Two halves are glued together at the middle plane of a stacker's tiller arm and form the guard round the operator's hands. Measured from the arm's top end, the guard plugs into the arm's tube, 85 x 45 mm inside, where two 4.8 mm tapping screws enter one of the halves 18 mm below the end, at ±22. It holds a grip bar 394 mm long, 226 mm up, by an M6 screw at each end. A control console sits in its hollow with two lugs at ±55, 128 mm up; each is 30 wide and 3 thick in either half, and must not let the console turn. Cables come up the middle. Hands pull on the bar with 300 N, and the guard gets knocked against racks. With two on each truck, the need is 200 halves a year.

Knocks and a steady pull call for a tough, stiff shell, so I mould it in nylon with 30% glass, 3 mm thick. A mould is dear at this volume, so the halves are made identical: one half turned round fits the other, and one cavity serves all 200.

The shape keeps that mould simple. The shell's walls have 1.5 degrees of draft from the joint face, inside and out. The holes for the bar's screws and the cables lie in that face, half in each shell, so they need no slides. The recesses for the screw heads leave 3 mm of wall against the ends of the bar.

A spigot 32 mm long fits the arm's tube with 0.2 mm of play at the sides. Two bosses in it have 3.8 mm holes for the tapping screws. The gate is at the spigot's end, where the arm hides its mark. The slots for the lugs have 0.2 mm of play at each side and 0.1 mm on each face. The faces lie about 100 mm below the round bar, so the console can't turn on it.

The part in CadQuery (millimetres):

```python
"""Guard shell."""

import math
import cadquery as cq

ARM_W, ARM_DEEP, ARM_WALL, ARM_CORNER = 90, 50, 2.5, 10
GRIP_Z = 226
LINER_HALF = 197
HEAD_DEEP = 50
CLEAR = {3: 3.4, 4: 4.5, 5: 5.5, 6: 6.6, 8: 9, 10: 11, 12: 13.5, 16: 17.5}


def outline(plane, corners, inset=0):
    """Draws a counterclockwise polygon, moved inwards by inset; a corner's third number rounds it."""
    points, arcs = [cq.Vector(c[0], c[1]) for c in corners], []
    for k, corner in enumerate(corners):
        here = points[k]
        back, on = (points[k - 1] - here).normalized(), (points[(k + 1) % len(points)] - here).normalized()
        half, middle = back.getAngle(on) / 2, (back + on).normalized()
        inwards = inset if on.cross(back).z > 0 else -inset
        r = corner[2] - inwards if len(corner) > 2 else 0
        here = here + middle * (inwards / math.sin(half))
        ends = [here + back * (r / math.tan(half)), here + middle * (r / math.sin(half) - r), here + on * (r / math.tan(half))]
        arcs.append((r, [(p.x, p.y) for p in ends]))
    sketch = plane.moveTo(*arcs[-1][1][2])
    for r, (start, mid, end) in arcs:
        sketch = sketch.lineTo(*start)
        if r:
            sketch = sketch.threePointArc(mid, end)
    return sketch.close()


def mirrored(*half):
    """The corners of an outline that is the same left and right."""
    return [*half, *[(-c[0], *c[1:]) for c in half[::-1] if c[0]]]


HEAD_SCREWS = [(s * 22, -18) for s in (1, -1)]
CONSOLE_LUG_X, CONSOLE_LUG_W, CONSOLE_LUG_L, CONSOLE_LUG_PLAY = 55, 30, 12, 0.2  # two lugs under the console sit in the guard's seam, so that it can't turn on the grip bar
GUARD_TIP, SHELL_T, SHELL_DRAFT, SPIGOT_L, HEAD_WAY_D = 22, 3, 1.5, 32, 16
BOWL = [(LINER_HALF, 160, 62), (110, 128, 160)]  # where the guard and the console meet


def drafted(half, deep, r, inset, square_below=-math.inf):
    """A moulded block on a mirrored outline; its top edges are rounded, but for those below a height."""
    corners, height = mirrored(*half), deep - inset
    base = outline(cq.Workplane("XY"), corners, inset)
    top = outline(base.workplane(offset=height), corners, inset + height * math.tan(math.radians(SHELL_DRAFT)))
    return (
        top.loft(ruled=True)
        .faces(">Z")
        .edges()
        .filter(lambda e: e.Center().y > square_below)
        .fillet(r - inset)
    )


def guard_body(inset=0):
    outer, top, spigot = LINER_HALF + GUARD_TIP, GRIP_Z + 20, ARM_W / 2 - ARM_WALL - 0.2
    half = [(ARM_W / 2, 0), (ARM_W / 2, 82, 58), (outer, 138, 78), (outer, top, GUARD_TIP / 2 - 0.5), (LINER_HALF, top, GUARD_TIP / 2 - 0.5), *BOWL]
    return drafted(half, HEAD_DEEP / 2, ARM_CORNER - 1, inset, 5).union(
        drafted([(spigot, -SPIGOT_L), (spigot, 20)], ARM_DEEP / 2 - ARM_WALL - 0.1, ARM_CORNER - ARM_WALL, inset, 5 - SPIGOT_L)
    )


def make_guard_shell():
    """Two alike make the hand guard. They meet at z = 0; y runs up the arm from its top end."""
    floor = ARM_DEEP / 2 - ARM_WALL - 1
    shell = guard_body().cut(guard_body(SHELL_T))

    boss = cq.Solid.makeCone(4, 4.3, 12)
    for x, y in HEAD_SCREWS:
        shell = shell.union(cq.Workplane(obj=boss.translate(cq.Vector(x, y, floor - 12))))
    shell = shell.cut(cq.Workplane("XY").pushPoints(HEAD_SCREWS).circle(3.8 / 2).extrude(HEAD_DEEP))

    shell = shell.cut(cq.Workplane("XZ", origin=(0, 150, 0)).circle(HEAD_WAY_D / 2).extrude(200))

    shell = shell.cut(
        cq.Workplane("XY")
        .pushPoints([(s * CONSOLE_LUG_X, BOWL[1][1]) for s in (1, -1)])
        .box(CONSOLE_LUG_W + 2 * CONSOLE_LUG_PLAY, CONSOLE_LUG_L, 2 * SHELL_T + CONSOLE_LUG_PLAY)
    )

    for s in (1, -1):
        side = cq.Workplane("YZ", origin=(s * (LINER_HALF + GUARD_TIP), GRIP_Z, 0))
        shell = shell.cut(side.circle(6.5).extrude(-s * (GUARD_TIP - SHELL_T)))
        side = cq.Workplane("YZ", origin=(s * (LINER_HALF + GUARD_TIP), GRIP_Z, 0))
        shell = shell.cut(side.circle(CLEAR[6] / 2).extrude(-s * (GUARD_TIP + 1)))
    return shell


result = make_guard_shell()
```
